The front control panel of a benchtop robot's base. It closes the base and carries the switches.

Heights are from the bench, depths from the base's front plane, x from the middle.
- Spans 482 mm between two end caps, from 20 to 120 high; at most 60 ahead of the plane
- Each cap is held by M4 screws at 9 ahead, 114 high and at 39 ahead, 54 high
- Rests on a 2 mm floor sheet whose top is at 22 and whose edge is 33 ahead; M4 screws come up through it at x = -120, 0, 120, 12 ahead
- Four 16 mm switches at x = 43, 87, 131, 175, facing a seated operator; one is a stop button that gets slapped
- Mains rocker, cut-out 27 x 19, for a 3 mm wall, at x = 183, 36 high; it stands 7 proud and must not be knocked
- Nine-pin socket, cut-out 19 x 11, M3 screws 25 apart, at x = -195, 34 high
- Needs an earth point
- 400 a year

Everything except the openings is the same along 482 mm, so this is an extrusion in aluminium 6063-T6 with 3 mm walls, the thickness the rocker snaps into.

The upper face slopes at 52° from horizontal, which turns the buttons toward a seated operator. It is 51 mm long, enough for the 16 mm switches and the stop button's head. Below it, the front steps back by 8 mm. The rocker stands 7 mm out, so it stays 1 mm behind the face above it and is hard to knock.

Two round screw ports run the full length inside the profile. They are tapped M4, 12 deep, at each end for the caps. A flange 3 mm thick lies on the floor sheet and takes clinch nuts for the screws from below, plus an earth stud. The front wall runs down past the sheet and hides its edge.

The openings for rocker and socket are milled, and the socket's M3 holes are tapped in the same set-up. The round holes are drilled in a jig.

The model, in build123d:

```python
"""Nose. The sloping front panel; heights from the bench."""

import math
from collections import namedtuple
from build123d import *

Thread = namedtuple("Thread", "d pitch core clear sink", defaults=(None, None))
M3 = Thread(3, 0.5, 2.5, 3.4, 6)
M4 = Thread(4, 0.7, 3.3, 4.5, 7.5)


def mirrored(points):
    """The points and their twins across the second axis."""
    return [(side * a, b) for side in (-1, 1) for a, b in points]


BASE_TOP = 120
FOOT_H, SHEET = 20, 2
FLOOR_TOP = FOOT_H + SHEET
PRESS = 0.02
NOSE_HALF = 241
NOSE_WALL = 3
NOSE_OUTLINE = [(0, BASE_TOP), (-14, BASE_TOP), (-45, 80), (-45, 48), (-37, 48), (-37, FOOT_H)]  # y, z
NOSE_FACE = NOSE_OUTLINE[-1][0]
NOSE_PORTS = [(-9, 114), (-39, 54)]
NOSE_SCREWS = [(x, -12) for x in (-120, 0, 120)]
BUTTON_X, BUTTON_PITCH, BUTTON_HOLE = 43, 44, 16
MANUAL_X, RESET_X, STOP_X, START_X = (BUTTON_X + k * BUTTON_PITCH for k in range(4))
ROCKER_AT, ROCKER_CUT = (183, 36), (27, 19)
DSUB_AT, DSUB_CUT, DSUB_POSTS = (-195, 34), (19, 11), 25  # D-sub, shell size E
EARTH_NOSE = (135, -25)
CLINCH = {M3: (4.2, 6.3, 1.5), M4: (5.4, 7.9, 2)}  # clinch nuts: shank, body, height
(_top_y, _top_z), (_low_y, _low_z) = NOSE_OUTLINE[1:3]
SLOPE = Plane((0, (_top_y + _low_y) / 2, (_top_z + _low_z) / 2), (1, 0, 0), (0, _low_z - _top_z, _top_y - _low_y)).location
DOWN = (Align.CENTER, Align.CENTER, Align.MAX)
CUT = Mode.SUBTRACT


def spots(way, level, points=((0, 0),)):
    """Places on the face that looks along way ("+z", "-x") at that level; points give the other two coordinates."""
    k = "xyz".index(way[1])
    normal = [int(way[0] + "1") * (i == k) for i in range(3)]
    across = (0, 1, 0) if k == 0 else (1, 0, 0)
    return [Plane((*p[:k], level, *p[k:]), across, normal).location for p in points]


def drill(places, d, depth, point=False):
    with Locations(*places):
        Cylinder(d / 2, depth, align=DOWN, mode=CUT)
        if point:
            with Locations((0, 0, -depth)):
                Cone(0, d / 2, 0.3 * d, align=DOWN, mode=CUT)


def tap(places, thread, depth, blind=True):
    drill(places, thread.d, depth)
    if blind:
        drill(places, thread.core, depth + 3 * thread.pitch, point=True)


def field(x0, x1, y0, y1, mode=Mode.ADD):
    with Locations(((x0 + x1) / 2, (y0 + y1) / 2)):
        Rectangle(abs(x1 - x0), abs(y1 - y0), mode=mode)


def outline(points, plane=Plane.XY, radius=0):
    with BuildSketch(plane) as sketch:
        with BuildLine():
            Polyline(*points, close=True)
        make_face()
        if radius:
            fillet(sketch.vertices(), radius)
    return sketch.sketch


def rounded(width, height, radius, plane=Plane.XY):
    with BuildSketch(plane) as sketch:
        RectangleRounded(width, height, radius)
    return sketch.sketch


def shifted(points, at):
    return [(x + at[0], y + at[1]) for x, y in points]


with BuildPart() as part:
    with BuildSketch(Plane.YZ) as section:
        add(outline(NOSE_OUTLINE + [(20, FOOT_H), (20, BASE_TOP)]))
        inner = offset(outline([(20, BASE_TOP)] + NOSE_OUTLINE[1:-1] + [(NOSE_FACE, 0), (20, 0)]), -NOSE_WALL, kind=Kind.INTERSECTION, mode=Mode.PRIVATE)
        add(inner, mode=CUT)
        field(0, 30, 0, BASE_TOP, CUT)
        field(NOSE_FACE, 0, FLOOR_TOP, FLOOR_TOP + NOSE_WALL)
        with Locations(*NOSE_PORTS):
            Circle(4.5)
            Circle(M4.core / 2, mode=CUT)
        fillet([v for v in section.vertices() if any(math.dist((v.X, v.Y), p) < 0.01 for p in NOSE_OUTLINE[1:4])], 2)
    extrude(amount=NOSE_HALF, both=True)
    drill([SLOPE * Pos(x, 0) for x in (MANUAL_X, RESET_X, STOP_X, START_X)], BUTTON_HOLE, NOSE_WALL + 1)
    for (x, z), size in ((ROCKER_AT, ROCKER_CUT), (DSUB_AT, DSUB_CUT)):
        extrude(rounded(*size, 2.5, Plane((x, NOSE_FACE, z), (1, 0, 0), (0, 1, 0))), NOSE_WALL + 1, mode=CUT)
    tap(spots("-y", NOSE_FACE, shifted(mirrored([(DSUB_POSTS / 2, 0)]), DSUB_AT)), M3, NOSE_WALL, blind=False)
    drill(spots("-z", FLOOR_TOP, NOSE_SCREWS), CLINCH[M4][0], NOSE_WALL)
    drill(spots("-z", FLOOR_TOP, [EARTH_NOSE]), M4.d - PRESS, NOSE_WALL)
    for way, x in (("-x", -NOSE_HALF), ("+x", NOSE_HALF)):
        tap(spots(way, x, NOSE_PORTS), M4, 12, blind=False)

result = part.part
```
